A small air gripper closes on sprues with two swinging jaws. One shape must serve both sides, turned over.

Datum: pivot axis, jaw open; x outward, y rearward.

- Pivot: 1.98 mm hard pin, in a slot 3.125 mm wide. Swing 14.5°, closing inward.
- Drive: a flat piston end, 3.1 mm across, pushes outward with 17 N at y = 8, starting at x = 0.
- Stops: fixed flanks 1.95 mm inboard of the pivot, leaning 28° from y behind it and 19° ahead. Contact, measured along the flanks, 4.8 mm behind when open, 5.3 mm ahead at full swing.
- Return spring: 2.25 mm diameter, along x at y = -2.8, ending at x = 2; up to 8.4 N.
- Soft pad, 13 x 3 mm, leaning 11° when open, its seat 3.3 mm inboard of the pivot, measured square to the seat, and ending 17.8 mm ahead, measured along it. Three studs at 5 mm pitch, first 1.75 mm from the tip: 1.2 mm necks, 0.6 mm long, and 2 mm heads.
- Grip: 8 N at mid-pad.
- Outward room: 5 mm.
- 3,000 a year; low mass.

The jaw is a flat lever, so I mill its outline from 7075-T6 bar, 3 mm thick. After hard anodising it has 0.1 mm of end play in the slot. All features are symmetrical about the middle plane, which lets one part serve both sides.

The finger tapers at 18° from the knee to a tip 0.8 mm wide, following the bending moment. At the first stud hole, 5 N at the tip gives 8.8 N mm on a net section 1 mm thick and 1.37 mm deep, about 28 MPa.

The tail ends in a 1.2 mm radius that rolls and slides on the flat piston. Beside the pivot, two lands meet the stops; each falls away by 1.25°, so contact stays at the stop and the hub runs clear.

The stud holes are stepped, 1.2 mm at the pad and 2 mm behind, to trap the heads. The spring's seat is 2.4 mm wide, which leaves 0.3 mm on each side, and its mouth is flared toward the tip, where the spring bends.

CAD program (CadQuery, mm):

```python
"""Jaw. Its origin lies on the pivot, at mid-thickness, with y along the pad seat.

Turned by +11 degrees about z, it stands open, as in the brief's datum."""

from math import cos, radians, sin, tan
import cadquery as cq

REAM_OVER = 0.03  # stock oversize of the reamers, which leaves room for the coat
PIVOT_X = 5  # from the gripper's own origin, on its centre line, as are PIVOT_Y and SPRING_Y
PIVOT_Y = -2.2
PIN_SIZE = 2  # nominal
PIN_HOLE_D = PIN_SIZE + REAM_OVER  # 0.025 of play on the pin once anodised
JAW_HOLE_CHAMFER = 0.3
FRONT_ANGLE = 19
REAR_ANGLE = 28
WEDGE_GAP = 1.95  # from the pivot to both flanks of the fixed wedge between the jaws
OPEN = 11  # lean of the pad seat when vented
SWING = 14.5  # to the overrun stop, which keeps a seal in the cylinder if one jaw swings alone
JAW_T = 3
SEAT_X = -3.3
BACK_X = 3.5
TIP_Y = -17.8
TIP_W = 0.8
TIP_R = 0.7
TAPER = 18
TAIL_Y = 9.2
TAIL_R = 0.6
TAIL_CHAMFER = 0.2
CAM_R = 1.2  # round end of the tail, on which the piston presses
CAM_X = 2.8
CAM_Y = TAIL_Y - CAM_R
CAM_RELIEF = 12
THROAT_R = 1.7
OPEN_STOP = 4.8  # from the pivot along the rear flank to where the open jaw rests
OVERRUN_STOP = 5.3  # and along the front flank to the wedge's tip
LAND_RELIEF = 1.25  # from each stop the jaw's edge falls away by this angle, so that the hub runs 0.1 clear of the wedge
HUB_R = 1.8
HUB_CHAMFER = 0.3  # leads the jaw into the slot
HUB_CHAMFER_L = 8  # with both run-outs
KNEE_Y = TIP_Y + (BACK_X - SEAT_X - TIP_W) / tan(radians(TAPER))
STUDS = 3
STUD_PITCH = 5
STUD_FROM_TIP = 1.75
STUD_HOLE_D = 2
NECK_D = 1.2  # root of a stud, and its hole in the pad seat
NECK_L = 0.6
NECK_CHAMFER = 0.3  # leads the stud in
STUD_YS = [TIP_Y + STUD_FROM_TIP + k * STUD_PITCH for k in range(STUDS)]
SPRING_Y = -5
SPRING_FITTED = 14
POCKET_D = 2.4  # seat in each jaw
POCKET_L = 4.15
POCKET_CHAMFER = 0.15
FLARE_D = 2.3  # widens the seat's mouth toward the tip, where the spring bends as the jaw shuts
FLARE_X = -0.1  # in the jaw, where it runs out into the seat
FLARE_Y = -2.85


def turned(point, angle):
    """A point of the xy plane, turned about the origin."""
    p = cq.Vector(point)
    a = radians(angle)
    return cq.Vector(p.x * cos(a) - p.y * sin(a), p.x * sin(a) + p.y * cos(a), 0)


def crossing(line, other):
    """Where two lines of the xy plane meet, each given by a point and a direction."""
    (p, d), (q, e) = line, other
    meet = p + d * ((q - p).cross(e).z / d.cross(e).z)
    return meet.x, meet.y


def land(angle, stop):
    """The jaw's edge beside a flank that lies at that angle to it. The two touch at stop, toward the tail (+) or the tip (-).

    The play of the pin, which always bears outward, gives back what the coat takes there."""
    relief = -LAND_RELIEF if stop < 0 else LAND_RELIEF
    return turned((-WEDGE_GAP, stop), angle), turned((0, 1), angle + relief)


def lands():
    """One rests on the wedge when the jaw is open, the other at the overrun stop."""
    return land(-OPEN - REAR_ANGLE, OPEN_STOP), land(SWING - OPEN - FRONT_ANGLE, -OVERRUN_STOP)


def hub_edge():
    """The tangent to the hub between the two lands, toward the tail."""
    open_land, shut_land = lands()
    along = (open_land[1] + shut_land[1]).normalized()
    return turned(along, 90) * (WEDGE_GAP - OPEN_STOP * tan(radians(LAND_RELIEF))), along


def spring_plane():
    """Lengthwise through the spring's seat, from the middle of its floor, with y toward its mouth.

    The floor is square to the spring when the jaw is open."""
    return cq.Plane(
        origin=turned((SPRING_FITTED / 2 - PIVOT_X, SPRING_Y - PIVOT_Y), -OPEN),
        xDir=turned((0, 1), -OPEN),
        normal=(0, 0, 1),
    )


def jaw_outline():
    """Finger, tail, and the hub between the two lands."""
    open_land, shut_land = lands()
    hub = crossing(open_land, shut_land)
    inner_edge = cq.Vector(CAM_X, CAM_Y, 0) + turned((-CAM_R, 0), CAM_RELIEF), turned((0, 1), CAM_RELIEF)
    throat = crossing(open_land, inner_edge)
    cam_corner = crossing(inner_edge, (cq.Vector(0, TAIL_Y, 0), cq.Vector(1, 0, 0)))
    seat_start = crossing(shut_land, (cq.Vector(SEAT_X, 0, 0), cq.Vector(0, 1, 0)))
    outline = cq.Sketch().polygon([
        (SEAT_X, TIP_Y), (SEAT_X + TIP_W, TIP_Y), (BACK_X, KNEE_Y), (BACK_X, TAIL_Y), cam_corner, throat,
        hub, seat_start, (SEAT_X, TIP_Y),
    ])
    for (x, y), radius in (((BACK_X, TAIL_Y), TAIL_R), (cam_corner, CAM_R), (throat, THROAT_R), (hub, HUB_R)):
        outline = outline.reset().vertices(cq.selectors.NearestToPointSelector((x, y, 0))).fillet(radius)
    return outline.reset()


jaw = (
    cq.Workplane("XY")
    .placeSketch(jaw_outline())
    .extrude(JAW_T / 2, both=True)
    .faces("<Y")
    .edges("|X")
    .fillet(TIP_R)
)

# Chamfers along the back of the tail and round its end
tail_path = (
    cq.Workplane("XY")
    .moveTo(BACK_X, -TAIL_Y)
    .lineTo(BACK_X, TAIL_Y - TAIL_R)
    .tangentArcPoint((-TAIL_R, TAIL_R))
    .lineTo(0, TAIL_Y)
)
jaw = jaw.cut(
    cq.Workplane("XZ", origin=(0, -TAIL_Y, 0))
    .pushPoints([(BACK_X, JAW_T / 2), (BACK_X, -JAW_T / 2)])
    .polygon(4, 2 * TAIL_CHAMFER)
    .sweep(tail_path)
)

# Lead-in chamfers on the hub
hub_position, hub_direction = hub_edge()
jaw = jaw.cut(
    cq.Workplane(cq.Plane(origin=hub_position, xDir=(0, 0, 1), normal=hub_direction))
    .pushPoints([(JAW_T / 2, 0), (-JAW_T / 2, 0)])
    .polygon(4, 2 * HUB_CHAMFER)
    .extrude(HUB_CHAMFER_L / 2, both=True)
)

# Pivot hole
for side, z in (("XY", JAW_T / 2), ("YX", -JAW_T / 2)):
    jaw = jaw.copyWorkplane(cq.Workplane(side, origin=(0, 0, z))).cskHole(
        PIN_HOLE_D, PIN_HOLE_D + 2 * JAW_HOLE_CHAMFER, 90, depth=JAW_T
    )

# Stepped holes for the studs of the pad
jaw = (
    jaw.copyWorkplane(cq.Workplane("YZ", origin=(BACK_X, 0, 0)))
    .pushPoints([(y, 0) for y in STUD_YS])
    .cboreHole(NECK_D, STUD_HOLE_D, BACK_X - SEAT_X - NECK_L, depth=BACK_X - SEAT_X)
    .copyWorkplane(cq.Workplane("ZY", origin=(SEAT_X, 0, 0)))
    .pushPoints([(0, y) for y in STUD_YS])
    .cskHole(NECK_D, NECK_D + 2 * NECK_CHAMFER, 90, depth=NECK_L)
)

# Seat for the spring, with its lead-in and its flare
jaw = jaw.cut(
    cq.Workplane(spring_plane())
    .polyline([
        (0, 0),
        (POCKET_D / 2, 0),
        (POCKET_D / 2, POCKET_L - POCKET_CHAMFER),
        (POCKET_D / 2 + POCKET_CHAMFER, POCKET_L),
        (POCKET_D / 2 + POCKET_CHAMFER, 2 * POCKET_L),  # clears the slanting edge outside the mouth
        (0, 2 * POCKET_L),
    ])
    .close()
    .revolve(360, (0, 0, 0), (0, 1, 0))
)
jaw = jaw.cut(
    cq.Workplane("YZ", origin=(FLARE_X, 0, 0))
    .center(FLARE_Y, 0)
    .circle(FLARE_D / 2)
    .extrude(SEAT_X - FLARE_X)
)

result = jaw
```
